When a floating turbine picks up its mooring, a workboat's 20 mm line comes level from ahead, turns over this piece and drops straight down. The hanging line must fall 140 mm aft of the axle's centre. The fixed axle is a smooth 47.6 mm stainless steel bar, and the blocks that hold it stand 270 mm apart, face to face. The line pulls 25 kN, so the two parts of it press on the axle with 35 kN; it may wander sideways as the boat yaws. The place is open to salt spray, gets no grease, and is used only a few times a year. One is needed a year.

Where the line must fall fixes the barrel: 140 mm less half a 20 mm line is a radius of 130 mm, so 260 mm across.

Nobody greases it, so it is acetal, which runs on a bare steel axle and doesn't rust. With the line in the middle the pressure is low: 35,000 N over 47.6 × 268 mm is 2.7 MPa. A line that lies against a flange presses 50 mm from the roller's end, so only some 150 mm of the bore carries it, at 5 MPa on average and 10 MPa at the end. For a few slow turns a year acetal stands that too. A single piece is turned from bar. No separate bush is needed.

The bore is 48.5 mm, about 0.9 mm over the axle, so that salt and grit don't seize it. At 268 mm long it has 1 mm of play at each block. Flanges of 400 mm diameter and 40 mm thickness stand 70 mm above the barrel, to keep a wandering line off the blocks. A line 10° off pushes a flange's rim sideways with 25 kN × sin 10° = 4.3 kN. On a lever of 70 mm, and over some 140 mm of the flange's root, that would give 50 MPa in a flange 16 mm thick, and 20° would give 100; acetal yields at about 65. At 40 mm, 20° gives 16 MPa. A radius of 10 mm, that of the line itself, spares the root a sharp corner, and 188 mm is left between the flanges for the line.

CAD program (build123d, mm):

```python
"""Roller. Drawn upright: the axle, which lies level in use, runs along z, and one end of the roller is at z = 0."""

from build123d import *

AFRAME_HEAD_X = 215
BLOCK_L = 160
AXLE_D = 48.5
ROLLER_D, ROLLER_FLANGE, ROLLER_L, ROLLER_RIM = 260, 400, 2 * AFRAME_HEAD_X - BLOCK_L - 2, 40
ROLLER_ROOT = 10  # radius between barrel and flange, where a line pulled askew bends the flange
UP = (Align.CENTER, Align.CENTER, Align.MIN)
CUT = Mode.SUBTRACT


def disc(d, z0, z1, mode=Mode.ADD):
    with Locations((0, 0, z0)):
        Cylinder(d / 2, z1 - z0, align=UP, mode=mode)


with BuildPart() as part:
    disc(ROLLER_FLANGE, 0, ROLLER_L)
    disc(ROLLER_FLANGE, ROLLER_RIM, ROLLER_L - ROLLER_RIM, CUT)
    disc(ROLLER_D, 0, ROLLER_L)
    disc(AXLE_D, 0, ROLLER_L, CUT)
    fillet([edge for edge in part.edges().filter_by(GeomType.CIRCLE) if abs(edge.radius - ROLLER_D / 2) < 0.1], ROLLER_ROOT)

result = part.part
```
